An immersion pump of 11 kg hangs by its flange on top of a short steel tube, and this part is the seat between the two. The tube stands upright, 194 mm outside and 186 mm inside. The pump's flange is 192 mm across and 10 mm thick, with four holes of 6.6 mm on a 168 mm circle for M6 x 18 screws with lock washers 0.7 mm thick. Everything below the flange is up to 134 mm across and is lowered through from above, all on one axis. The seat sees vibration at 2800 rpm and coolant splashes. Yearly number: 200.

The screws fix the thickness. Of their 18 mm, 10 go through the flange and 0.7 through the washer, so 7.3 mm is left for thread. An 8 mm plate uses all of it, and no screw end stands out below.

The ring is laser-cut from S235 and tapped M6 in four places, so no loose nuts are needed inside the tube, where a hand can't reach once the pump is in. Its outside is 194 mm like the tube's, to which it is welded.

The opening of 140 mm lets the pump down with 3 mm to spare all round. This leaves a band 27 mm wide, with the threads close to its middle and inside the tube's bore.

The model, in OpenSCAD:

```openscad
// Pump ring.

$fn = 192;

COLLAR_D = 194;
RING_T = 8;
PUMP_OPENING = 140;
PUMP_CIRCLE = 168;
eps = 0.01;

module hole(diameter) {
    translate([0, 0, -RING_T - eps])
        cylinder(d = diameter, h = RING_T + 2 * eps);
}

difference() {
    translate([0, 0, -RING_T])
        cylinder(d = COLLAR_D, h = RING_T);
    hole(PUMP_OPENING);
    for (k = [0 : 3])
        rotate([0, 0, 45 + 90 * k])
            translate([PUMP_CIRCLE / 2, 0, 0])
                hole(6);  // M6
}
```
